This is the housing and cylinder of a small air clamp on a robot's tooling frame. Positions run forward from its rear face, along the rod's axis.

- A 12 mm piston stops at 1.5 mm and strokes 10 mm. Its seal, 12.4 mm across when free, enters from the front.
- The rod's bearing has a 12.96 mm flange from 30.5 to 32.2 mm, kept by a 13 mm internal snap ring (groove 13.6 x 1.1 mm).
- Two steel tongues, 4 mm wide, slide alongside. They lie 12.5 to 14 mm from the axis and reach back to 14.5 mm.
- M5 fittings enter from either side at 4.5 mm, on 8 mm washers; their barb ends must stay within 24 mm of the axis and stand 10.3 mm off their seats.
- An M3 vent plug serves the spring's chamber.
- Two M4 cap screws from above, 18 mm apart, at 29 mm.
- A moving flange reaches 8.5 mm below the axis and must clear the frame.
- Proof pressure 1.0 MPa; low mass; 6,000 a year.

Both tongues need long straight slots, so I extrude the section in 6063-T6 and saw it to 34.5 mm. The slots are 4.3 mm wide and 3 mm deep. At 6,000 a year the die replaces that milling. The section is 30 x 17.5 mm, which puts the frame 8.75 mm below the axis and clears the flange by 0.25 mm.

Four lengthwise grooves save about 5 g. They leave 1.2 mm beside the bore, where proof pressure gives 1 × 6 / 1.2 = 5 MPa. At the snap ring's groove only 0.4 mm remains locally, the thinnest spot.

Pockets 4 mm deep sink the fittings' seats to 11 mm from the axis, so the barbs end at 21.3 mm. The blind bore leaves a 1.5 mm floor. It is cut after the ports and vent, so no burr is left to cut the seal, and a 30 degree lead-in opens to 12.7 mm for the seal's lip. Anodising protects the bore.

The model, in build123d:

```python
"""Body. Z runs forward along the rod's axis from the rear face, X across and Y up."""

from math import radians, tan
from build123d import *

M2, M2_5, M3, M5 = 2, 2.5, 3, 5
PITCH = {M2: 0.4, M2_5: 0.45, M3: 0.5, M5: 0.8}
TAP_DRILL = {d: d - pitch for d, pitch in PITCH.items()}
DRILL_POINT = 118
LEAD_IN = 0.3
BODY_L, BODY_W, BODY_H, BODY_EDGE_R = 34.5, 30, 17.5, 0.4
GROOVE_W, GROOVE_DEPTH, GROOVE_PITCH = 3.5, 4.3, 13
SLOT_W, SLOT_DEPTH = 4.3, 3
PORT_AT, POCKET_W, POCKET_DEPTH, POCKET_END_AT = 4.5, 12, 4, 11  # ports M5 x 0.8
MOUNT_AT, MOUNT_PITCH, MOUNT_D, MOUNT_SEAT_D, MOUNT_SEAT_DEPTH = 29, 18, 4.3, 9, 3.5  # for two M4 cap screws
BORE = 12
FLOOR_AT = 1.5
SEAT_D, SEAT_AT = 13, 30.5  # the step behind the bearing's flange
SEAL_LEAD, SEAL_LEAD_ANGLE = 0.35, 30  # opens to 12.7, wider than the seal's free lip of 12.4
RING_GROOVE_D, RING_GROOVE_W, RING_AT = 13.6, 1.1, 32.2  # for a JIS B 2804 ring in a 13 bore
VENT_AT = 23.5
VENT_THREAD_DEPTH, VENT_DRILL_DEPTH, VENT_D = 4.1, 4.9, 1.2
PORT_FACE = BODY_W / 2 - POCKET_DEPTH
SLOT_FLOOR = BODY_W / 2 - SLOT_DEPTH
ON_BASE = (Align.CENTER, Align.CENTER, Align.MIN)


def half_section(points):
    """The half section (radius, z) of a round piece."""
    with BuildSketch(Plane.XZ, mode=Mode.PRIVATE) as section:
        with BuildLine():
            Polyline(*points, close=True)
        make_face()
    return section.sketch


def pair(pitch, up=0):
    """Two places, left and right of the middle."""
    return [(-pitch / 2, up), (pitch / 2, up)]


def point_length(d):
    """The length of a twist drill's point."""
    return d / 2 / tan(radians(DRILL_POINT / 2))


def tapped_hole(d, thread_depth, drill_depth):
    """A blind tapped hole, from z = 0 down to the drill's point."""
    core = TAP_DRILL[d]
    outline = half_section([(0, 0), (d / 2, 0), (d / 2, -thread_depth), (core / 2, -thread_depth), (core / 2, -drill_depth), (0, -drill_depth - point_length(core))])
    with BuildPart(mode=Mode.PRIVATE) as hole:
        revolve(outline, Axis.Z)
    return hole.part


def body_section():
    """The extruded profile."""
    with BuildSketch(mode=Mode.PRIVATE) as section:
        Rectangle(BODY_W, BODY_H)
        with GridLocations(GROOVE_PITCH, BODY_H, 2, 2):
            SlotOverall(2 * GROOVE_DEPTH, GROOVE_W, rotation=90, mode=Mode.SUBTRACT)
        with Locations(*pair(BODY_W)):
            Rectangle(2 * SLOT_DEPTH, SLOT_W, mode=Mode.SUBTRACT)
        fillet([v for v in section.vertices() if abs(v.Y) > BODY_H / 2 - 0.1 or abs(v.X) > SLOT_FLOOR - 0.1], BODY_EDGE_R)
    return section.sketch


bore = half_section([
    (0, FLOOR_AT), (BORE / 2, FLOOR_AT), (BORE / 2, SEAT_AT - SEAL_LEAD / tan(radians(SEAL_LEAD_ANGLE))),
    (BORE / 2 + SEAL_LEAD, SEAT_AT), (SEAT_D / 2, SEAT_AT), (SEAT_D / 2, BODY_L - LEAD_IN),
    (SEAT_D / 2 + LEAD_IN * tan(radians(SEAL_LEAD_ANGLE)), BODY_L), (0, BODY_L)])
profile, vent = body_section(), tapped_hole(M3, VENT_THREAD_DEPTH, VENT_DRILL_DEPTH)
with BuildPart() as body:
    extrude(profile, BODY_L)
    revolve(bore, Axis.Z, mode=Mode.SUBTRACT)
    with Locations((0, 0, RING_AT)):
        Cylinder(RING_GROOVE_D / 2, RING_GROOVE_W, align=ON_BASE, mode=Mode.SUBTRACT)
    # A pocket and a port on each side: the open fitting goes into either, and the plugged one shuts the other
    for side in (-1, 1):
        port_face = Plane((side * PORT_FACE, 0, 0), x_dir=(0, 0, 1), z_dir=(side, 0, 0))
        with BuildSketch(port_face):
            SlotOverall(2 * POCKET_END_AT, POCKET_W)
        extrude(amount=POCKET_DEPTH, mode=Mode.SUBTRACT)
        with BuildSketch(port_face), Locations((PORT_AT, 0)):
            Circle(M5 / 2)
        extrude(amount=-PORT_FACE, mode=Mode.SUBTRACT)
    # Mounting holes
    with Locations(Plane((0, BODY_H / 2, MOUNT_AT), x_dir=(1, 0, 0), z_dir=(0, 1, 0))), Locations(*pair(MOUNT_PITCH)):
        CounterBoreHole(MOUNT_D / 2, MOUNT_SEAT_D / 2, MOUNT_SEAT_DEPTH)
    # The spring chamber's vent
    with Locations(Plane.YZ.offset(SLOT_FLOOR)), Locations((0, VENT_AT)):
        add(vent, mode=Mode.SUBTRACT)
    with BuildSketch(Plane.YZ), Locations((0, VENT_AT)):
        Circle(VENT_D / 2)
    extrude(amount=SLOT_FLOOR, mode=Mode.SUBTRACT)

result = body.part
```
